Please design the body of a 1/32 ejection seat model; thin straps and handles are glued to it. It must stand alone when tilted by 10°, give a grip for painting, and be made ready with ordinary hobby tools to sit on a flat cockpit floor. Width at most 20 mm. 400 a year, almost no tooling money.

Datum: a point on the floor, mid-width.
- Back: leans 18° from a line 9.8 mm up and 2.7 mm behind. Up the back from that line, and forward of it, straps lie at 1 mm up to height 9, and at 3.4 mm from height 20. Inner straps, of 0.15 mm foil like the rest, run under them from height 10.3 and end 0.8 mm behind that line, at heights 18.3 to 21.3. A headrest roll, face at 4.1 mm, spans 22.4 to 27, with 2.1 mm corners.
- Cushion top: 9.3 mm up, front raised 5°, for lap straps.
- Lower handle: its 1.5 mm stem stands 9.5 mm forward along the cushion top and 3 mm below it.
- Upper handle: a deck 38.9 mm up, 8 to 11.3 mm behind, over 6 mm wide.
- Side plates: on head cheeks 7.4 mm apart.

With 400 a year and no money for moulds, the body is printed in grey resin, in one piece.

A solid block, 17 x 16 x 8 mm, is the stand, the paint grip and the flat base on the print platform. The leaning back carries weight rearward, so the block stays solid to keep the balance low. Feet, pan, rails and tube end in one plane, 2.2 mm above the block's raised step. Five webs, 0.6 mm thick, reach that plane in 23 small teeth, so the saw cuts only 14 mm² and runs flat against the sole.

The bucket's free walls are 0.7 mm thick. Levers, links and hoses are fused to them and keep the width to 17.4 mm.

The glue faces follow the straps. The back pad rises toward the shoulders, the pack's front is cut flat at 3.4 mm, and the roll has 2.1 mm corners. The lower handle's stem stands between a bracket and a lip in the cushion's notch.

CAD program (build123d, mm):

```python
"""Seat. x runs across, y rearward, z up from the middle of the block's underside; the brief's datum is at z = SOLE."""

from build123d import *

BLOCK_W, BLOCK_D, BLOCK_H, BLOCK_DRAFT = 17, 16, 8, 2
CORNER, CORNER_FOOT = 1.7, 2  # the corner facets: width at the top, height where they start
STEP_W, STEP_D, STEP_H, STEP_Y = 13, 11, 0.3, 0.5
SOLE = 10.5  # feet, pan, rails and tube end in this plane: it guides the saw, then stands on the cockpit floor
BUCKET_W, WALL, FLOOR = 15.2, 0.7, 11
OUTER = BUCKET_W / 2
INNER = OUTER - WALL
WALL_PROFILE = [(4.4, FLOOR), (10.6, 29.6), (8.6, 30.3), (2.8, 19), (-3.2, 20.3), (-3.9, 21.7), (-7.8, 22.4),
                (-8.6, 20.8), (-11.2, 20.6), (-11.5, 18.7), (-9, 12), (-7, FLOOR)]
PAN_PROFILE = [(4, SOLE), (10.3, 29.4), (9.4, 29.7), (5.4, 18.4), (-10.2, 17), (-10.2, 15.8), (-6, SOLE)]
SIDE_PANEL = [(-3.9, 19.2), (-8.4, 20.4), (-8.7, 18), (-6.6, 15), (-4.3, 14.4)]
LINK_D = 0.7
LINKS = [((9.5, 29.6), (3.4, 18)), ((2.5, 17.4), (-2.1, 13.9)), ((3.6, 16.2), (-0.4, 12.6)), ((-2.7, 18), (-3.3, 13)),
         ((-4.4, 13.3), (-7, 14), (-9.5, 17.2)), ((-5.4, 11.8), (-8.6, 12.7))]
PIVOTS = [(-4.1, 12.1, 2), (1, 12.7, 1.3), (-0.9, 11.8, 1.1), (4.3, 12.9, 0.9), (-10, 19, 2.1)]  # y, z, diameter
GRIP, GRIP_D, GRIP_RIBS = ((-7.8, -5.2, 20.7), (-7.8, -8.8, 20.2)), 1.3, 3  # harness release on the near wall
HOSE, HOSE_D = [(-3.2, 10.9, 28.8), (-6.8, 10.4, 29.9), (-7.8, 10.2, 28.8), (-7.9, 10, 27.2)], 0.8
BELLOWS, BELLOWS_D, BELLOWS_RIBS = ((-7.9, 10.1, 27.6), (-7.8, 9.8, 24.6)), 1.5, 4
HOSE_END = (-6.6, 7.6, 22.4)  # in the back of the bucket
LEVER, LEVER_D, LEVER_KNOB = ((7.7, -8.6, 17), (8, -9.6, 22.2)), 1.1, 1.3  # on the far wall
FOOT_X, FOOT_W = 4.6, 2.2
FOOT_PROFILE = [(-8.7, SOLE), (-8.7, 11.8), (-5, 11.8), (-5, SOLE)]
TILT = 5
SEAT = Location((0, 0, 19.8), (-TILT, 0, 0))
CUSHION_W, CUSHION_EDGE = 14.2, 0.6
CUSHION_PROFILE = [(6.4, 0), (-11, 0), (-10.3, -5.8), (4.4, -5.8)]
NOTCH_W, NOTCH_Y, NOTCH_Z = 6.6, -8.8, -3
BRACKET_W, BRACKET_Y, BRACKET_H = 2, -9.5, 1.3
RELEASE_Y, RELEASE_D, RELEASE_H = -1.5, 2.4, 1.4
RELIEF = 0.4
CENTRE_STRAP_W, LEG_LOOP_W = 1.9, 0.9
LEG_LOOPS = [[(-4.1, 2.4), (-3.6, -2), (-3.6, -5)], [(0.7, -3), (1.9, -6.2), (3.2, -7.3)]]  # centre lines
CAST_EYE, CAST_EYE_D, CAST_EYE_H = (2.7, -6.6), 1.5, 0.5
LIP_Y, LIP_H = (-10.6, -10), 0.4  # the lower handle's stem stands between lip and bracket
FRONT_PORT, FRONT_PORT_D = (-1.7, -10.3, -4), 0.7
FRONT_STUD, FRONT_STUD_W = (-0.8, -10.3, -4.5), 0.7
FRONT_PANEL_W = 7.4
CUSHION_CREASES = [((-5.2, -9.4, 1), 10), ((4.9, -9.7, 1), -8), ((1.6, 0.9, 1), 25), ((-2.6, -8, 1), -12)]  # near which point, turn
LEAN = 18
BACK = Location((0, 2.7, 20.3), (90 - LEAN, 0, 0))
FOIL = 0.15  # of the harness; cut by laser, not etched
PAD_FACE, LOCK_FACE, PACK_FACE = 1, -0.8, 3.4  # where the harness is glued
WAIST_Y, CREST_Y, PACK_Y = 9, 14.4, 20  # the shoulder straps rise from waist to pack, and the pad rises under them to its crest
RISE = (PACK_FACE - PAD_FACE) / (PACK_Y - WAIST_Y)
PAD_RISE = [(WAIST_Y + FOIL / RISE, PAD_FACE), (CREST_Y, PAD_FACE + RISE * (CREST_Y - WAIST_Y) - FOIL)]  # the inner straps lie between
HEADREST_W, HEADREST_FOOT, HEADREST_TOP, HEADREST_FACE, HEADREST_R = 7.6, 22.4, 27, 4.1, 2.1
PADS = [(11.8, (1.8, 15.6), (-3.7, -1), 0.8),  # back pack: width, (foot, top), (rear, face), edge radius
        (10.4, (14, 17.3), (-2.6, 0.5), 1.3),  # shoulder roll
        (8.2, (15, 24), (-3.1, -2), 0.4),  # floor of the recess
        (2.4, (18, 21.6), (-2.6, LOCK_FACE), 0.3)]  # harness lock
BACK_PAD_W = 8
BACK_PAD_PROFILE = [(-1.6, -3.4), (-1.6, -1.2), (1.5, PAD_FACE), *PAD_RISE, (15.6, -3.4)]
BOLSTER_D = 1.7
BOLSTERS = [[(5, 1.9, -0.8), (5.2, 5, -0.5), (5.5, 10, -0.9), (5.5, 15.9, -0.5)],
            [(4.3, 1.1, -0.4), (4.3, 5, 0), (4.5, 9, 0.3), (4.6, 15.2, 0.9)]]
ANCHOR = ((5.9, 1.2, -1.6), (3.5, -0.4, -1.5))  # of the lap straps
PACK_LEG = [(16, 3.2, 5.6, -2.8, 0, 0.9), (18.5, 3, 6.2, -2.8, 1.7, 1.2), (21, 3.1, 6.6, -2.7, 3.35, 1.3),
            (23.4, 3.2, 6.7, -2.5, 3.5, 1.3)]  # y, x from and to, z from and to, corner radius
PACK_CAP = [(y, -x, x, rear, face, r) for y, x, rear, face, r in
            [(22.8, 6.9, -2.7, 3.4, 1.6), (23.6, 7.1, -2.8, 3.6, 1.7), (25, 6.6, -2.6, 3.3, 1.7), (26.2, 5.3, -2.2, 2.6, 1.6), (26.8, 4, -1.7, 1.5, 1.2)]]
CREASE_L, CREASE_D, CREASE_DEPTH = 2.6, 0.6, 0.2
HEADREST_CREASES = [(-0.8, 27.7, 3, 3.4), (0.7, 27, -5, 3.4), (-0.7, 26.4, 6, 3.6), (0.6, 25.8, -3, 4),
                    (-0.5, 25.1, 3, 4), (0.5, 24.3, -4, 3.8)]  # x, y, turn, length
CAP_CREASES = [((7.3, 24.5, 1.6), 20), ((6.9, 25.4, 0.4), -25), ((7.2, 24.5, -1), 15), ((6, 26.1, 2), 35),
               ((5.8, 26.4, -0.7), -10), ((5.2, 25.4, 3.6), 20)]  # near which point, turn
LEG_SEAM = ((7, 19.4, -1.3), 90, 5)  # near which point, turn, length
RAIL_X, RAIL_W = 2.7, 0.8
RAIL_PROFILE = [(-10, -3.5), (-10, -8.8), (31.2, -8.8), (31.2, -7.2), (28, -6), (27, -2.5), (10, -2.5)]
TUBE_D, TUBE_Z, TUBE_FOOT, TUBE_TOP = 3, -7.1, -10, 30.6  # catapult tube, below its head
SHACKLE_X, SHACKLE_Z, SHACKLE_D = 0.6, (-8, -5.3), 1.1
COLLARS, BOSSES, BOSS_D = (-5, 2, 12, 22, 28), (6, 17), 2.6
RAIL_RODS = [((3.6, 30.4, -7.6), (3.7, 27, -6.6), 0.7), ((3.5, 19, -8.4), (3.5, 16.6, -8.4), 1.3), ((3.3, 15.1, -8.6), (4.1, 15.1, -8.6), 0.7)]
TIMER_X, TIMER_Y, TIMER_Z = 4.9, (22.4, 27.2), (-7.6, -4.2)
SPIGOT_AT, SPIGOT_STEPS = (25.9, -5.7), [(2, 5.7), (1.5, 6.3), (0.9, 6.8)]  # diameter, distance of its end from mid-width, toward -x
GATE_WALL, GATE_TOOTH, GATE_PITCH = 0.6, 1, 3.3
GATES = [(0, -5.8, 5), (RAIL_X + RAIL_W / 2, -5.8, 5), (FOOT_X + FOOT_W / 2, -7.2, 4)]  # x, front y, teeth
HEAD_W, HEAD_TOP, CHEEK = 7.4, 49.4, 0.7
HEAD_PROFILE = [(8, HEAD_TOP), (17, HEAD_TOP), (17.6, 47), (15.4, 41), (11.6, 41.6), (10.7, 46.5), (8, 48.7)]
DECK_Y = (8, 11.3)
CLOTH_Y, CLOTH_PEAK = (11.5, 16.6), (-0.4, 14.8, HEAD_TOP + 0.4)
CLOTH_FOLDS = [(-2.4, 12), (-2.5, 13.9), (0.4, 12.2), (-2, 16)]
TOP_RODS = [((0.9, 14.6, 49.6), (3.2, 13.5, 49.5), 0.9), ((3.3, 16.1, 49.3), (3.3, 14.4, 49.3), 1.2), ((1.1, 15.8, 49.3), (2.2, 16, 49.3), 0.9)]


def slab(profile, x0, x1, radius=0):
    """A side profile with rounded corners, from x0 to x1."""
    with BuildPart() as part:
        with BuildSketch(Plane.YZ.offset(x0)) as side:
            Polygon(*profile, align=None)
            if radius:
                fillet(side.vertices(), radius)
        extrude(amount=x1 - x0, dir=(1, 0, 0))
    return part.part


def pad(width, ys, zs, radius):
    with BuildPart() as part:
        with Locations((0, ys[0], zs[0])):
            Box(width, ys[1] - ys[0], zs[1] - zs[0], align=(Align.CENTER, Align.MIN, Align.MIN))
        fillet(part.edges(), radius)
    return part.part


def rod(start, end, d, ribs=0):
    """A rod with rounded ends, plain or ribbed."""
    way = Vector(end) - Vector(start)
    with BuildPart(Plane(Vector(start) + way / 2, z_dir=way)) as part:
        Cylinder(d / 2, way.length + d / 2)
        fillet(part.edges().filter_by(GeomType.CIRCLE), d / 3)
        for k in range(ribs):
            with Locations((0, 0, way.length * ((k + 0.5) / ribs - 0.5))):
                Torus(d / 2 - 0.15, 0.3)
    return part.part


def hose(points, d):
    with BuildPart() as part:
        with BuildLine():
            path = Spline(*points)
        with BuildSketch(Plane(path @ 0, z_dir=path % 0)):
            Circle(d / 2)
        sweep()
        fillet(part.faces().filter_by(GeomType.PLANE).edges(), d / 4)
    return part.part


def pillow(rows):
    with BuildPart() as part:
        for y, x0, x1, z0, z1, radius in rows:
            with BuildSketch(Plane.XZ.offset(-y)):
                with Locations(((x0 + x1) / 2, (z0 + z1) / 2)):
                    RectangleRounded(x1 - x0, z1 - z0, radius)
        loft()
    return part.part


def crease(cloth, near, turn, length=CREASE_L):
    """A spindle that presses a wrinkle into the cloth below a point."""
    spot = cloth.closest_points(near)[0]
    out = (Vector(near) - spot).normalized()
    with BuildPart() as part:
        with BuildSketch():
            with BuildLine():
                arc = ThreePointArc((-length / 2, 0), (0, CREASE_D / 2), (length / 2, 0))
                Line(arc @ 1, arc @ 0)
            make_face()
        revolve(axis=Axis.X)
    skin = Plane(spot, x_dir=Vector(0, 1, 0).cross(out), z_dir=out).offset(CREASE_D / 2 - CREASE_DEPTH)
    return skin.location * Rot(0, 0, turn) * Rot(90, 0, 0) * part.part


def webbing(run, width):
    """The outline of a strap along its centre line."""
    with BuildSketch() as sketch:
        with BuildLine():
            FilletPolyline(*run, radius=3 * width)
        trace(line_width=width)
    return sketch.sketch


def pour_block():
    with BuildPart() as part:
        with BuildSketch():
            Rectangle(BLOCK_W, BLOCK_D)
        extrude(amount=BLOCK_H, taper=BLOCK_DRAFT)
        for corner in part.vertices().group_by(Axis.Z)[-1]:
            top = Vector(corner)
            sx, sy = top.X / abs(top.X), top.Y / abs(top.Y)
            foot = Vector(sx * BLOCK_W / 2, sy * BLOCK_D / 2, CORNER_FOOT)
            out = (top - (sx * CORNER, 0, 0) - foot).cross(top - (0, sy * CORNER, 0) - foot) * sx * sy
            split(bisect_by=Plane(foot, z_dir=out), keep=Keep.BOTTOM)
        fillet(part.edges() - part.edges().group_by(Axis.Z)[0], 0.3)
        with Locations((0, STEP_Y, BLOCK_H)):
            Box(STEP_W, STEP_D, 2 * STEP_H)
        gap = SOLE - BLOCK_H
        for x, front, teeth in GATES:
            rear = front + (teeth - 1) * GATE_PITCH + GATE_TOOTH
            with BuildSketch(*[Plane.YZ.offset(side) for side in {-x, x}]):
                Polygon((front, SOLE), (front + gap, BLOCK_H), (rear - gap, BLOCK_H), (rear, SOLE), align=None)
                with Locations(((front + rear) / 2, SOLE)), GridLocations(GATE_PITCH, 0, teeth - 1, 1):
                    RegularPolygon((GATE_PITCH - GATE_TOOTH) / 2, 4, mode=Mode.SUBTRACT)
            extrude(amount=GATE_WALL / 2, both=True)
    return part.part


def bucket():
    with BuildPart() as part:
        add(slab(WALL_PROFILE, INNER, OUTER, 0.7))
        fillet(part.faces().filter_by(Axis.X).edges(), 0.2)
        add(slab(SIDE_PANEL, OUTER, OUTER + 0.25, 0.5))
        for link in LINKS:
            add(hose([(OUTER - 0.05, y, z) for y, z in link], LINK_D))
        for y, z, d in PIVOTS:
            with Locations(Plane((OUTER, y, z), z_dir=(1, 0, 0))):
                Cylinder(d / 2, 2 * RELIEF)
                with Locations((0, 0, RELIEF)):
                    Cylinder(d / 4, RELIEF, mode=Mode.SUBTRACT)
        add(slab(FOOT_PROFILE, FOOT_X, FOOT_X + FOOT_W, 0.3))
        mirror(about=Plane.YZ)  # the near wall, with the same relief and foot
        add(slab(PAN_PROFILE, -INNER - WALL / 2, INNER + WALL / 2, 0.3))
        add(rod(*GRIP, GRIP_D, GRIP_RIBS))
        add(hose(HOSE, HOSE_D))
        add(rod(*BELLOWS, BELLOWS_D, BELLOWS_RIBS))
        add(rod(BELLOWS[1], HOSE_END, HOSE_D))
        add(rod(*LEVER, LEVER_D))
        with Locations(Vector(LEVER[1]) + (0, 0, 0.4)):
            Sphere(LEVER_KNOB / 2)
    return part.part


def cushion():
    with BuildPart() as part:
        add(slab(CUSHION_PROFILE, -CUSHION_W / 2, CUSHION_W / 2, 1.4))
        fillet(part.faces().filter_by(Axis.X).edges(), CUSHION_EDGE)
        add([crease(part.part, near, turn) for near, turn in CUSHION_CREASES], mode=Mode.SUBTRACT)
        with BuildSketch():
            with Locations((0, RELEASE_Y)):
                Rectangle(CENTRE_STRAP_W, RELEASE_Y - BRACKET_Y, align=(Align.CENTER, Align.MAX))
            for run in LEG_LOOPS:
                add(webbing(run, LEG_LOOP_W))
        extrude(amount=RELIEF)
        with Locations(CAST_EYE):
            Cylinder(CAST_EYE_D / 2, 2 * CAST_EYE_H)
            with Locations((0, 0, CAST_EYE_H)):
                Cylinder(CAST_EYE_D / 5, 2 * RELIEF, mode=Mode.SUBTRACT)
        # Notch, with the bracket of the lower firing handle
        add(pad(NOTCH_W, (NOTCH_Y - 5, NOTCH_Y), (NOTCH_Z, 3), 0.8), mode=Mode.SUBTRACT)
        add(pad(FRONT_PANEL_W, (FRONT_PORT[1] - 2, FRONT_PORT[1]), (-8, 1), 0.2), mode=Mode.SUBTRACT)
        add(pad(BRACKET_W, (BRACKET_Y, NOTCH_Y + 1), (NOTCH_Z - 1, NOTCH_Z + BRACKET_H), 0.2))
        add(pad(BRACKET_W, LIP_Y, (NOTCH_Z - 1, NOTCH_Z + LIP_H), 0.2))
        with Locations(FRONT_PORT):
            Cylinder(FRONT_PORT_D / 2, 2 * RELIEF, rotation=(90, 0, 0), mode=Mode.SUBTRACT)
        with Locations(FRONT_STUD):
            Box(FRONT_STUD_W, RELIEF, FRONT_STUD_W)
        # Release box on the centre strap
        add(pad(RELEASE_D - 0.2, (RELEASE_Y - 3.4, RELEASE_Y), (-1, 2 * RELIEF), 0.3))
        with Locations((0, RELEASE_Y)):
            Cylinder(RELEASE_D / 2, 2 * RELEASE_H)
        fillet(part.edges().sort_by(Axis.Z)[-1], 0.2)
        with Locations((0, RELEASE_Y, RELEASE_H)), PolarLocations(RELEASE_D / 5, 4):
            Cylinder(0.2, 0.3, mode=Mode.SUBTRACT)
    return part.part


def parachute_pack():
    cap = pillow(PACK_CAP)
    with BuildPart() as roll:
        corners = [(HEADREST_FOOT, -2.4), (HEADREST_TOP, -2.4), (HEADREST_TOP, HEADREST_FACE), (HEADREST_FOOT, HEADREST_FACE)]
        add(slab(corners, -HEADREST_W / 2, HEADREST_W / 2, HEADREST_R))
        fillet(roll.faces().filter_by(Axis.X).edges(), 0.6)
        add([crease(roll.part, (x, y, HEADREST_FACE + 0.1), turn, length) for x, y, turn, length in HEADREST_CREASES], mode=Mode.SUBTRACT)
    with BuildPart() as part:
        add(cap)
        leg = pillow(PACK_LEG)
        wrinkles = [crease(cap, near, turn) for near, turn in CAP_CREASES] + [crease(leg, *LEG_SEAM)]
        add([leg, leg.mirror(Plane.YZ)])
        add(wrinkles + [w.mirror(Plane.YZ) for w in wrinkles], mode=Mode.SUBTRACT)
        split(bisect_by=Plane.XY.offset(PACK_FACE), keep=Keep.BOTTOM)  # flats for the shoulder straps
        add(roll.part)
    return part.part


def back_pad():
    with BuildPart() as part:
        add(slab(BACK_PAD_PROFILE, -BACK_PAD_W / 2, BACK_PAD_W / 2, 1.2))
        fillet(part.faces().filter_by(Axis.X).edges(), 0.5)
        for sizes in PADS:
            add(pad(*sizes))
        band = Pos(BOLSTERS[1][2]) * Solid.make_torus(BOLSTER_D / 2 - 0.25, 0.38, Plane.XZ)
        for side in (*[hose(points, BOLSTER_D) for points in BOLSTERS], rod(*ANCHOR, 1.2), band):
            add([side, side.mirror(Plane.YZ)])
    return part.part


def catapult():
    with BuildPart() as part:
        add(slab(RAIL_PROFILE, RAIL_X, RAIL_X + RAIL_W, 0.6))
        for sizes in RAIL_RODS:
            add(rod(*sizes))
        mirror(about=Plane.YZ)
        add(pad(2 * RAIL_X + RAIL_W, (TUBE_FOOT, TIMER_Y[1] - 1), (TUBE_Z + 0.4, -2.9), 0.2))  # web
        add(rod((0, TUBE_FOOT + 1, TUBE_Z), (0, TUBE_TOP - 1, TUBE_Z), TUBE_D))
        with Locations(*[(0, y, TUBE_Z) for y in COLLARS]):
            Cylinder(TUBE_D / 2 + 0.3, 0.8, rotation=(90, 0, 0))
        with Locations(*[(0, y, TUBE_Z - 1) for y in BOSSES]):
            Cylinder(BOSS_D / 2, 1.6)
        for x in (-SHACKLE_X, SHACKLE_X):
            add(rod(*[(x, TUBE_TOP, z) for z in SHACKLE_Z], SHACKLE_D))
        # Time-release box with its stepped cylinder
        add(pad(2 * TIMER_X, TIMER_Y, TIMER_Z, 0.6))
        for d, x in SPIGOT_STEPS:
            with BuildSketch(Plane.YZ), Locations(SPIGOT_AT):
                Circle(d / 2)
            extrude(amount=-x)
            fillet(part.edges().sort_by(Axis.X)[0], 0.2)
    return part.part


def head_box():
    with BuildPart() as part:
        add(slab(HEAD_PROFILE, -HEAD_W / 2, HEAD_W / 2, 0.3))
        fillet(part.faces().filter_by(Axis.X).edges(), 0.2)
        # Folded cloth between the cheeks
        with BuildSketch(Plane.XY.offset(HEAD_TOP)), Locations((0, DECK_Y[1])):
            Rectangle(HEAD_W - 2 * CHEEK, 10, align=(Align.CENTER, Align.MIN))
        extrude(amount=-RELIEF, mode=Mode.SUBTRACT)
        with BuildSketch(Plane.XY.offset(HEAD_TOP - RELIEF)), Locations((0, sum(CLOTH_Y) / 2)):
            RectangleRounded(HEAD_W - 2 * CHEEK - 0.4, CLOTH_Y[1] - CLOTH_Y[0], 0.6)
        with BuildSketch(Plane(CLOTH_PEAK)):
            RectangleRounded(2, 1.4, 0.5)
        loft()
        for x, y in CLOTH_FOLDS:
            hem = Vector(x, y, HEAD_TOP - RELIEF)
            add(rod(hem, hem + (Vector(CLOTH_PEAK) - hem) * 0.8, 0.6))
        for sizes in TOP_RODS:
            add(rod(*sizes))
    return part.part


with BuildPart() as part:
    add(BACK * catapult())
    split(bisect_by=Plane.XY.offset(SOLE))
    add(bucket())
    add(pour_block())
    add(SEAT * cushion())
    add(BACK * back_pad())
    add(BACK * parachute_pack())
    add(head_box())

result = part.part
```
